A furnace transformer steps 230 V, 50 Hz, down for 5 kW of heating elements. This part is the three-legged portion of its iron core. A separate straight yoke, 240 x 140 and 40 high, closes the legs at the top.

- The primary has 70 turns. Flux density should stay near 1.4 T.
- One coil drops over the middle leg. Its eye is 82 x 142, its height 119, and it reaches 36 out from the eye on every side.
- Steel angles clamp the front and rear faces with two M8 bolts, 100 either side of the middle and 20 above the core's underside. Insulating bushes with a 9.8 mm neck centre the bolts in the core.
- Cooling is by air drawn through the cabinet.
- We build 20 a year and have no money for press tools.

Sizes are in mm.

Alternating flux would drive heavy eddy currents in solid iron, so the core is a stack of 0.5 mm sheets, 140 mm deep. They are laser-cut, because 20 cores a year would not repay a punching die. M400-50A loses at most 4 W/kg at 1.5 T, which suits a core cooled only by passing air.

The middle leg is 80 x 140 mm, 1 mm clear of the coil's eye all round. Flux density is 230 / (4.44 x 50 x 70 x 0.0112 m²) = 1.32 T, or about 1.4 T once the coating between sheets is allowed for. The flux divides in two at each end of this leg, so the outer legs and the base need only half its width, 40 mm.

Each window is 40 x 120 mm. The coil takes 37 mm of the width, play included, and 119 mm of the height.

The two 10 mm bolt holes lie in the lower corners, clear of the windows. They leave 0.1 mm round the bushes' necks.

The model, in build123d:

```python
"""Core. The E laminations, legs upward. The origin is 4 below the middle of the core's underside, level with the heels of the lower clamping angles."""

from build123d import *

CUT = Mode.SUBTRACT


def grid(us, vs):
    return [(u, v) for u in us for v in vs]


def row(count, pitch):
    return [(k - (count - 1) / 2) * pitch for k in range(count)]


BED_BARS = row(2, 200)
LIMB = 80
STACK = 140
CORE_W, YOKE, WINDOW_H = 3 * LIMB, LIMB / 2, 1.5 * LIMB
ANGLE_T = 4
CORE_HOLE = 10
GAUGE, COIL_Z = ANGLE_T + YOKE / 2, ANGLE_T + YOKE  # the line of an angle's holes, from its heel; the window's sill
CORE_BOLTS = grid(BED_BARS, (GAUGE,))


def rounds(d, z0, z1, spots=((0, 0),), plane=Plane.XY, mode=Mode.ADD):
    """Cylinders square to the plane, from z0 to z1."""
    with BuildSketch(plane.offset(z0)) as sketch:
        with Locations(*spots):
            Circle(d / 2)
    extrude(sketch.sketch, z1 - z0, plane.z_dir, mode=mode)


def holes(d, z0, z1, spots=((0, 0),), plane=Plane.XY):
    rounds(d, z0, z1, spots, plane, CUT)


def pads(width, height, z0, z1, radius=0, spots=((0, 0),), plane=Plane.XY, mode=Mode.ADD):
    """Rectangles with round corners; with a radius of half the shorter side, slots."""
    with BuildSketch(plane.offset(z0)) as sketch:
        with Locations(*spots):
            if 2 * radius == min(width, height):
                SlotOverall(max(width, height), 2 * radius, rotation=90 * (height > width))
            elif radius:
                RectangleRounded(width, height, radius)
            else:
                Rectangle(width, height)
    extrude(sketch.sketch, z1 - z0, plane.z_dir, mode=mode)


def pockets(width, height, z0, z1, radius=0, spots=((0, 0),), plane=Plane.XY):
    pads(width, height, z0, z1, radius, spots, plane, CUT)


with BuildPart() as core:
    pads(CORE_W, STACK, ANGLE_T, COIL_Z + WINDOW_H)
    pockets(YOKE, STACK, COIL_Z, COIL_Z + WINDOW_H, 0, grid(row(2, LIMB + YOKE), (0,)))
    holes(CORE_HOLE, -STACK / 2, STACK / 2, CORE_BOLTS, Plane.XZ)

result = core.part
```
